- Holds a lidar and an inertial unit on top of a mobile robot's computer.
- Datum: the middle of the computer's top, 104 (x) × 124 (y, to the rear), with M4 threads at ±44, ±45.
- Lidar: 65 square and 27 high, 6.5 W; M3 threads underneath at x ±24, y ±18 from its middle. Its dome starts 38 above its base and must see ahead and to both sides. The view to the rear may be blocked.
- Inertial unit: 38 × 36, with two M3 screws 48 apart; it needs a level, firm seat.
- Both leads go to the rear. The lidar's, 5 thick, leaves the middle of its rear face, 14 above its base.
- Surroundings: stable dust, vibration from driving, and a computer top that gets warm, up to about 55 °C.
- 10 a year.

Ten odd-shaped blocks a year suit printing. PETG stays firm to about 70 °C, some 15 °C above the computer's top, but the lidar's own heat uses that up. If a third of its 6.5 W leaves through the floor, 6 mm of PETG over 65 × 60 mm (0.2 W/mK) is 17 °C warmer at the lidar than at the computer: about 72 °C. So the part must be printed in ASA, which stays firm to about 95 °C.

The lidar sits at the front, in a niche 72 mm wide on a 6 mm floor, screwed from below. That puts its dome 44 mm up, while the cheeks beside it end at 38 mm or less, so it sees over them. Behind it the block rises to 99 mm and carries the inertial unit on a flat top, with two melted-in M3 inserts.

The rear block is hollow for the lidar's lead and open at the back; the inertial unit's lead hangs down behind it. Its ceiling is a gable, as is that of the lead's passage through the wall, so both print without supports while the part stands on its foot.

The four M4 screws hold only the 6 mm floor. Above each is an 8.5 mm shaft for head and driver, which runs to the top in the tall part.

The model, in build123d:

```python
"""Sensor mount."""

from build123d import *

def corners(a, b, about=(0, 0)):
    """The four corners of a rectangle of half sizes a and b."""
    return [(about[0] + i * a, about[1] + j * b) for i in (-1, 1) for j in (-1, 1)]


CLEAR = {3: 3.4, 4: 4.5, 5: 5.5, 6: 6.6, 8: 9}  # ISO 273 medium
SINK = 2.24  # ISO 10642: head over thread diameter
COMPUTER = (104, 124, 84)
MOUNT_H = 99
MOUNT_T = 6
MOUNT_HOLES = corners(44, 45)
LIDAR_Y, LIDAR_HOLES = -32, corners(24, 18)
IMU_Y, IMU_HOLES = 26, ((-24, 0), (24, 0))
ADD = Mode.ADD
CUT = Mode.SUBTRACT
CENTRE = [(0, 0)]


def across(axis, at):
    """The sketch plane square to an axis: (y, z) across X, (x, z) across Y, (x, y) across Z."""
    return {"X": Plane.YZ.offset(at), "Y": Plane.XZ.offset(-at), "Z": Plane.XY.offset(at)}[axis]


def point(axis, spot, at):
    return across(axis, at).from_local_coords(tuple(spot))


def push(sketch, axis, span, mode=ADD):
    extrude(sketch.sketch, amount=span[1] - span[0], dir=point(axis, (0, 0), 1), mode=mode)


def rod(d, span, spots=CENTRE, axis="Z", mode=ADD):
    with BuildSketch(across(axis, span[0])) as sketch, Locations(*spots):
        Circle(d / 2)
    push(sketch, axis, span, mode)


def holes(d, span, spots=CENTRE, axis="Z"):
    rod(d, span, spots, axis, CUT)


def outline(points):
    """A polygon whose points are (u, v), or (u, v, radius) where the corner is round."""
    with BuildSketch() as sketch:
        Polygon(*(p[:2] for p in points), align=None)
        for u, v, radius in (p for p in points if len(p) == 3):
            fillet(sketch.vertices().sort_by_distance((u, v, 0))[0], radius)
    return sketch.sketch


def prism(points, span, axis="Z", mode=ADD):
    extrude(across(axis, span[0]) * outline(points), amount=span[1] - span[0], dir=point(axis, (0, 0), 1), mode=mode)


def turned(profile, mode=ADD):
    """A profile of (radius, z) revolved about Z."""
    revolve(Plane.XZ * outline(profile), Axis.Z, mode=mode)


def sunk(profile, spots, axis, face, into):
    """Holes of a turned profile (radius, depth) that enter a face along +axis (into = 1) or -axis."""
    with BuildPart() as tool:
        turned(profile)
    way = point(axis, (0, 0), into)
    add([Location(Plane(point(axis, spot, face), z_dir=way)) * tool.part for spot in spots], mode=CUT)


def countersunk(m, depth, spots, axis, face, into):
    r, head = CLEAR[m] / 2, SINK * m / 2
    sunk([(0, 0), (head, 0), (r, head - r), (r, depth), (0, depth)], spots, axis, face, into)


def shifted(spots, about):
    return [(u + about[0], v + about[1]) for u, v in spots]


w, front, rear = COMPUTER[0] / 2 + 2, -COMPUTER[1] / 2 + 2, COMPUTER[1] / 2 - 4
with BuildPart() as mount:
    prism([(front, 0), (rear, 0), (rear, MOUNT_H, 3), (0, MOUNT_H, 3), (6, 62), (6, 38), (front + 6, 32, 3), (front + 6, MOUNT_T), (front, MOUNT_T)], (-w, w), "X")
    prism([(-36, MOUNT_T), (36, MOUNT_T), (36, 40), (-36, 40)], (front, 6), "Y", CUT)
    prism([(-32, MOUNT_T), (32, MOUNT_T), (32, 46), (0, 80), (-32, 46)], (14, rear), "Y", CUT)  # cable room
    holes(CLEAR[4], (0, MOUNT_T), MOUNT_HOLES)
    holes(8.5, (MOUNT_T, MOUNT_H), MOUNT_HOLES)
    prism([(-8, 12), (8, 12), (8, 26), (0, 34), (-8, 26)], (0, 20), "Y", CUT)  # the lidar's lead
    countersunk(3, MOUNT_T, shifted(LIDAR_HOLES, (0, LIDAR_Y)), "Z", 0, 1)
    holes(4, (MOUNT_H - 7, MOUNT_H), shifted(IMU_HOLES, (0, IMU_Y)))  # heat-set inserts

result = mount.part
```
